A small screw sets how far a spray gun's needle can open. Take the spring seat inside the rear dial as datum.

The dial has an M6 x 0.5 thread from the datum to 7.9 mm behind it. The piston's flat boss, 8 mm across, is 5.8 mm ahead of the datum when the gun is shut; the screw must reach it there and hold it. Unscrewed, it must allow at least 2 mm of lift and then stop, without ever coming out to the rear. A spring of 10 mm inside diameter surrounds this space.

The knob goes on from behind. Its floor has a slot 4.5 mm wide, from 8.7 to 10.1 mm behind the datum when shut. An M3 countersunk screw holds it, with its tip 3.7 mm behind the datum.

Hand torque reaches 0.3 N·m, giving a thrust of 300 N. The piston strikes the end a million times a year. 1,200 needed yearly.

Repeated blows and a fine thread point to stainless 303. It also runs in the aluminium dial without like metals rubbing. Thread, collar and screw hole are turned in one chucking.

The front collar does two jobs. Its face meets the piston, and its back meets the spring seat. At 3.55 mm long it leaves 5.8 − 3.55 = 2.25 mm of lift, or 4.5 turns. Its 9 mm diameter clears the spring by 0.5 mm a side and cannot pass the M6 thread, so the screw is captive.

It therefore enters from inside, and the drive end has to pass through the dial's thread. That end is 5.4 mm across, under the 5.5 mm minor diameter. Two flats 4.45 mm apart fit the knob's slot.

The M3 thread is 7.3 mm deep, and the screw reaches 6.4 mm. A 1.3 mm relief behind the collar lets the M6 thread run out.

CAD program (CadQuery, mm):

```python
"""Spindle. x runs to the rear from its front face, which is 5.8 mm ahead of the dial's spring seat when shut."""

from math import radians, tan
import cadquery as cq

BODY_L = 39.5
PISTON_X = 38.5
STROKE, LEAD = 2.25, 0.5  # the needle's full lift, and its change for one turn of the knob
SEAT_ROOM = 0.8  # gap between the dial and the shut knob, for tolerances of 0.6 in all and for bedding in
BOSS_L = 9.5
SPRING_FLOOR = 2.3
SPRING_L = 13
SPRING_X = PISTON_X + SPRING_FLOOR
SCALE_X = 17
DIAL_L = 22.2
DIAL_SEAT_X = SPRING_X + SPRING_L - BODY_L
KNOB_X = BODY_L + SCALE_X + SEAT_ROOM
KNOB_FLOOR = DIAL_L - SCALE_X
DRIVE_H = 1.4
DRIVE_AF = 4.5
DRIVE_D = 5.4
SPINDLE_X = PISTON_X + BOSS_L  # screwed home, it touches the piston
SPINDLE_L, SPINDLE_AF, SPINDLE_FLATS_L = KNOB_X + KNOB_FLOOR + DRIVE_H - SPINDLE_X, DRIVE_AF - 0.05, DRIVE_H + 0.2
STOP_D, STOP_L = 9, BODY_L + DIAL_SEAT_X - STROKE - SPINDLE_X  # unscrewed, its collar meets the dial
SPINDLE_RELIEF_L, SPINDLE_RELIEF_D = 1.3, 5.2
SPINDLE_THREAD_D, SPINDLE_THREAD_END = 6, SPINDLE_L - DRIVE_H - 0.5
SPINDLE_TAP_D, SPINDLE_TAP_PITCH, SPINDLE_TAP_L = 3, 0.5, 7.3
SPINDLE_SINK_D = 3.8
SPINDLE_CORE_D, SPINDLE_CORE_L, SPINDLE_CORE_POINT = SPINDLE_TAP_D - SPINDLE_TAP_PITCH, 8.3, 118


def turned(outline):
    """Revolves an outline of (x, diameter) about the x axis."""
    points = [(outline[0][0], 0), *[(x, d / 2) for x, d in outline], (outline[-1][0], 0)]
    return cq.Workplane("XY").polyline(points).close().revolve(360, (0, 0, 0), (1, 0, 0))


spindle = turned([
    (0, STOP_D - 2 * 0.5),
    (0.5, STOP_D),
    (STOP_L - 0.4, STOP_D),
    (STOP_L, STOP_D - 2 * 0.4),
    (STOP_L, SPINDLE_RELIEF_D),
    (STOP_L + SPINDLE_RELIEF_L, SPINDLE_RELIEF_D),
    (STOP_L + SPINDLE_RELIEF_L, SPINDLE_THREAD_D),
    (SPINDLE_THREAD_END - 0.3, SPINDLE_THREAD_D),
    (SPINDLE_THREAD_END, DRIVE_D),
    (SPINDLE_L, DRIVE_D),
])

# two flats for the knob
waste = (
    cq.Workplane("YZ", origin=(SPINDLE_L - SPINDLE_FLATS_L, 0, 0))
    .rect(4 * DRIVE_D, 4 * DRIVE_D)
    .rect(2 * DRIVE_D, SPINDLE_AF)
    .extrude(SPINDLE_FLATS_L)
)

# tapped hole, from the drill's point to the countersink
core_end = SPINDLE_L - SPINDLE_CORE_L
core_tip = core_end - SPINDLE_CORE_D / 2 / tan(radians(SPINDLE_CORE_POINT / 2))
bore = (
    cq.Workplane("XY")
    .moveTo(core_tip, 0)
    .lineTo(core_end, SPINDLE_CORE_D / 2)
    .lineTo(SPINDLE_L - SPINDLE_TAP_L, SPINDLE_CORE_D / 2)
    .lineTo(SPINDLE_L - SPINDLE_TAP_L, SPINDLE_TAP_D / 2)
    .lineTo(SPINDLE_L - (SPINDLE_SINK_D - SPINDLE_TAP_D) / 2, SPINDLE_TAP_D / 2)
    .lineTo(SPINDLE_L, SPINDLE_SINK_D / 2)
    .lineTo(SPINDLE_L, 0)
    .close()
    .revolve(360, (0, 0, 0), (1, 0, 0))
)

result = spindle.cut(waste).cut(bore)
```
